Backbone of a 1.2 kg placing head that a belt drives with up to 69 N. Datum: centre of the guide carriage's face behind it; y right, z up, mm.
- Behind: the carriage, M3 threads 3.5 deep at y ±10, z ±10; a lift motor, pilot 22, M3 threads ±15.5 about z 61; a belt anchor, M3 threads at y ±22, z 30; a shelf, M3 screws at y ±19, z 98.
- In front: two rails, 9 wide and 72 long, at y ±12, centred on z 20, M3 screws at z 0, 20 and 40; a sensor, M3 screws at y ±9.5, z 95.
- 3 mm pins: stops at y ±19.5, z 3.5 and 55.5; spring hooks at y ±26.5, z 100.
- From the sides, M3 screws: a cover at z 63 (both) and 0 (right); a camera at z 8 and -2 (left).
- The cover is 66 wide inside.
- 300 a year.

Everything on the head takes its position from this plate, so it is milled from 6061 with outline and holes cut in one set-up.

The thickness comes from its edges. M3 threads go in from the sides, and 6 mm leaves 1.5 mm of metal on each side of them. At 65.8 x 122 mm the plate then weighs about 0.12 kg.

The front rails lie right over the carriage's screws and two of the motor's. Those heads must disappear, so all screws that go backward sit in counterbores 3.2 mm deep. 2.8 mm remains under the head, and an M3 x 6 screw reaches 3.2 mm into the carriage's 3.5 mm thread.

Rails, sensor and shelf screw into tapped holes. The pins are pressed into 2.98 mm holes. A 22.1 mm bore centres the motor. The width leaves 0.1 mm on each side in the cover. The edges are tapped in a jig, and the plate is tumbled and anodised black.

The model, in build123d:

```python
"""Head plate. The head's backbone, on the guide carriage"""

from build123d import *

UP = (0, 0, 1)
FRONT = (1, 0, 0)
SIDES = (-1, 1)
UNDER = (Align.CENTER, Align.CENTER, Align.MAX)
PITCH = {2: 0.4, 2.5: 0.45, 3: 0.5, 4: 0.7, 5: 0.8, 6: 1}  # ISO 261, coarse
CLEAR = {2: 2.4, 2.5: 2.9, 3: 3.4, 4: 4.5, 5: 5.5, 8: 8.4, 10: 10.5}  # ISO 273
SKIN = 1
FRAME = 2
HEAVY = 3
MGN12H = (12, 8, 25, 4.5, 27, 45.4, 13, 3, (20, 20), 3.5)
MGN9C = (9, 6.5, 20, 3.5, 20, 29, 10, 2, (10, 15), 3)
YOKE_GAP = 16
NEMA17 = (42, 38, 31, 22, 5, 24)
BEAM_H = 20
HOOD_H = 47
X_BELT_Z = HOOD_H - HEAVY - FRAME - YOKE_GAP / 2
COVER_W = 68
COVER_SCREWS = ((-1, 63), (1, 63), (1, 0))  # side, height
PLATE_T, PLATE_W, PLATE_Z, COUNTERBORE = 6, COVER_W - 2 * SKIN - 0.2, (-16, 106), (6, 3.2)
ANCHOR_Z, ANCHOR_SCREW_Y = X_BELT_Z - BEAM_H / 2, 22
Z_RAIL_Y, Z_RAIL_Z, Z_BLOCK_Z, Z_STROKE, STOP_PIN_Y = 12, 20, 39.5, 20, 19.5
STOP_PINS_Z = (Z_BLOCK_Z + MGN9C[5] / 2 + 1.5, Z_BLOCK_Z - MGN9C[5] / 2 - Z_STROKE - 1.5)
ROCKER_Z = 61
SPRING_Y = 26.5
SPRING_Z = (32, 100)
PIN_HOLE = 2.98
FORK_Z = 95
FORK_HOLES = 19
SHELF_SCREWS = (19, 98)
CAMERA_SCREWS_Z = (8, -2)


def at(x, y, z, way=UP):
    """A place whose z axis points the given way."""
    return Plane((x, y, z), z_dir=way).location


def square(a, b=None):
    """The corners of a hole pattern."""
    return [(i * a / 2, j * (b or a) / 2) for i in SIDES for j in SIDES]


def span(x0, x1, y0, y1, r=0, mode=Mode.ADD):
    """A rectangle between its edges, in the sketch at hand."""
    with Locations(((x0 + x1) / 2, (y0 + y1) / 2)):
        if r:
            RectangleRounded(abs(x1 - x0), abs(y1 - y0), r, mode=mode)
        else:
            Rectangle(abs(x1 - x0), abs(y1 - y0), mode=mode)


def circles(d, centres, mode=Mode.SUBTRACT):
    """Round holes in the sketch at hand."""
    with Locations(*centres):
        Circle(d / 2, mode=mode)


def bore(d, depth, places):
    """Holes that go down from the places."""
    with Locations(*places):
        Cylinder(d / 2, depth, align=UNDER, mode=Mode.SUBTRACT)


def tapped(d, depth, places):
    """Blind threads, with the tap drill three pitches deeper."""
    bore(d, depth, places)
    bore(d - PITCH[d], depth + 3 * PITCH[d], places)


Z_MOTOR_SCREWS = [(y, ROCKER_Z + z) for y, z in square(NEMA17[2])]
ANCHOR_SCREWS = [(s * ANCHOR_SCREW_Y, ANCHOR_Z + 6) for s in SIDES]
Z_RAIL_SCREWS = [(s * Z_RAIL_Y, Z_RAIL_Z + k * MGN9C[2]) for s in SIDES for k in (-1, 0, 1)]
FORK_SCREWS = [(s * FORK_HOLES / 2, FORK_Z) for s in SIDES]
SHELF_HOLES = [(s * SHELF_SCREWS[0], SHELF_SCREWS[1]) for s in SIDES]
STOP_PINS = [(s * STOP_PIN_Y, z) for s in SIDES for z in STOP_PINS_Z]
SPRING_PINS = [(s * SPRING_Y, SPRING_Z[1]) for s in SIDES]
PLATE_SUNK = square(*MGN12H[8]) + Z_MOTOR_SCREWS + ANCHOR_SCREWS
PLATE_TAPPED = Z_RAIL_SCREWS + FORK_SCREWS + SHELF_HOLES
PLATE_EDGE_HOLES, EDGE_THREAD = [*COVER_SCREWS, *[(-1, z) for z in CAMERA_SCREWS_Z]], 7
PILOT_BORE = 22.1  # for the lift motor's pilot of 22

with BuildPart() as plate:
    with BuildSketch(Plane.YZ):
        span(-PLATE_W / 2, PLATE_W / 2, *PLATE_Z, 3)
        circles(PILOT_BORE, [(0, ROCKER_Z)])
        circles(CLEAR[3], PLATE_SUNK)
        circles(3, PLATE_TAPPED)
        circles(PIN_HOLE, STOP_PINS + SPRING_PINS)
    extrude(amount=PLATE_T)
    bore(*COUNTERBORE, [at(PLATE_T, y, z, FRONT) for y, z in PLATE_SUNK])
    tapped(3, EDGE_THREAD, [at(PLATE_T / 2, s * PLATE_W / 2, z, (0, s, 0)) for s, z in PLATE_EDGE_HOLES])

result = plate.part
```
